- The hand of a friendly, child-sized robot that gestures but doesn't grasp.
- Fits an aluminium forearm tube, 55 mm outside and 51 inside. Datum: the tube's end.
- The tube has two opposite 3.4 mm holes, 42 mm up from its end, for M3 screws.
- The tube's cut end shouldn't show.
- Carries a glove or leaflet, 0.1 kg at most.
- Worst load: 100 N in any direction at the palm, 69 mm below the tube's end, when someone pulls the robot by the hand.
- Children hold it: no sharp edges, nothing that snaps off.
- Light, as the arm's motors carry it. 20 a year, for left and right together.

Separate fingers would snap and trap other fingers, so I shape a closed mitten with just the ball of a thumb, blended in with a 4 mm radius. The thumb sits on the palm's middle line, so one piece serves both hands.

Sintered PA12 allows the hollow form. The wall is about 3 mm, thinning to 2 mm where the hand curves in to its solid tip and to 1.5 mm at the wrist's rim, and the loose powder comes out through the wrist. A 50.6 mm spigot reaches 51 mm into the tube. At the tube's end 100 N makes 6.9 N m, and the spigot's section sees less than 2 MPa. Its bore is flattened to 30 mm across, which leaves solid nylon on the two screw sides for M3 threaded inserts.

The hand's rim comes 11 mm up round the tube and hides the cut end. Filling and paint give the smooth skin. A child's fingers close on the rim, where a plain 1.5 mm wall would end in two square edges and miss the need for no sharp ones. So both are rounded to 0.7 mm, about as much as the wall has room for.

CAD program (build123d, mm):

```python
"""Mitten. Its origin lies in the wrist's rim, and its palm faces -x."""

import math
from build123d import *

ARM_D = 55
FOREARM_TOP = -53
FOREARM_LENGTH = 99
FOREARM_SCREW_Z = (-65, -110)
WRIST_Z, SPIGOT_D = -141, 50.6
HAND_ROWS = [(0, -32, 32, 32), (-16, -36, 36, 39), (-40, -31, 37, 44), (-62, -21, 35, 46), (-82, -18, 29, 43),
             (-98, -16, 20, 35), (-110, -14, 11, 23), (-116, -9, 1, 9)]  # below the wrist, palm, back, half depth
THUMB, THUMB_AT, THUMB_BLEND = (22, 30, 37), (-15, 0, -38), 4  # the ball of the thumb: its half sizes, and its centre
HAND_WALL, THUMB_ROOM, THUMB_ROOM_AT = 3, (19, 27, 29), (-15, 0, -42)
RIM_R = 0.7  # on both edges of the wrist's rim, whose wall is 1.5 thick
X = Vector(1, 0, 0)
Z = Vector(0, 0, 1)
CUT, KEEP = Mode.SUBTRACT, Mode.INTERSECT
SIGNS = (1, -1)


def at(origin, z=Z, x=None):
    """The place whose z axis, and x axis if given, point so."""
    return Plane(origin=tuple(origin), z_dir=z, x_dir=x).location


def bosses(d, length, places, mode=Mode.ADD):
    """Cylinders that reach from each place along its -z."""
    with Locations(*places):
        Cylinder(d / 2, length, align=(Align.CENTER, Align.CENTER, Align.MAX), mode=mode)


def holes(d, depth, places):
    bosses(d, depth, places, CUT)


def turned(profile, mode=Mode.ADD, axis=Axis.Z):
    """Revolves a profile of (radius, z), or of (x, radius) about the x axis."""
    with BuildSketch(Plane.XZ) as section:
        Polygon(*profile, align=None)
    revolve(section.sketch, axis, mode=mode)


def ellipsoid(half_sizes, place):
    return place * Solid.make_sphere(1).transform_geometry(Matrix([[half_sizes[0], 0, 0, 0], [0, half_sizes[1], 0, 0], [0, 0, half_sizes[2], 0]]))


def full_round(turn, power):
    """A point of the unit superellipse."""
    c, s = math.cos(turn), math.sin(turn)
    r = (abs(c) ** power + abs(s) ** power) ** (-1 / power)
    return r * c, r * s


def hand_form(wall, start, end):
    outline, depth = Edge.make_spline([r[:3] for r in HAND_ROWS], parameters=list(range(len(HAND_ROWS)))), Edge.make_spline([(r[0], r[3]) for r in HAND_ROWS], parameters=list(range(len(HAND_ROWS))))
    sections = []
    for k in range(17):
        t = (start + (end - start) * k / 16) * (len(HAND_ROWS) - 1)
        (z, palm, back), half_depth = (outline.geom_adaptor().Value(t).Coord(), depth.geom_adaptor().Value(t).Y())
        points = [full_round(math.pi * step / 8, 2.2) for step in range(16)]
        points = [((palm + back) / 2 + ((back - palm) / 2 - wall) * v, (half_depth - wall) * u, z) for u, v in points]
        sections.append(Wire([Edge.make_spline(points, periodic=True, parameters=list(range(17)))]))
    return Solid.make_loft(sections)


seat, top = FOREARM_TOP - FOREARM_LENGTH - WRIST_Z, FOREARM_SCREW_Z[1] - WRIST_Z + 9
with BuildPart() as part:
    add(hand_form(0, 0, 1))
    add(ellipsoid(THUMB, Pos(THUMB_AT)))
    fillet(part.edges(Select.NEW), THUMB_BLEND)
    add(hand_form(HAND_WALL, 0.14, 0.8), mode=CUT)
    add(ellipsoid(THUMB_ROOM, Pos(THUMB_ROOM_AT)), mode=CUT)
    holes(ARM_D + 6, -seat, [at((0, 0, 0))])
    fillet(part.edges().filter_by_position(Axis.Z, -0.01, 0.01), RIM_R)  # a child's fingers close on the rim
    turned([(0, seat), (SPIGOT_D / 2, seat), (SPIGOT_D / 2, top - 1), (SPIGOT_D / 2 - 1, top), (0, top)])
    with BuildSketch(Plane.XY.offset(top)):
        Circle(SPIGOT_D / 2 - 3)
        Rectangle(30, SPIGOT_D, mode=KEEP)
    extrude(amount=-top - 20, mode=CUT)
    holes(4, 12, [at((s * SPIGOT_D / 2, 0, FOREARM_SCREW_Z[1] - WRIST_Z), X * s) for s in SIGNS])

result = part.part
```
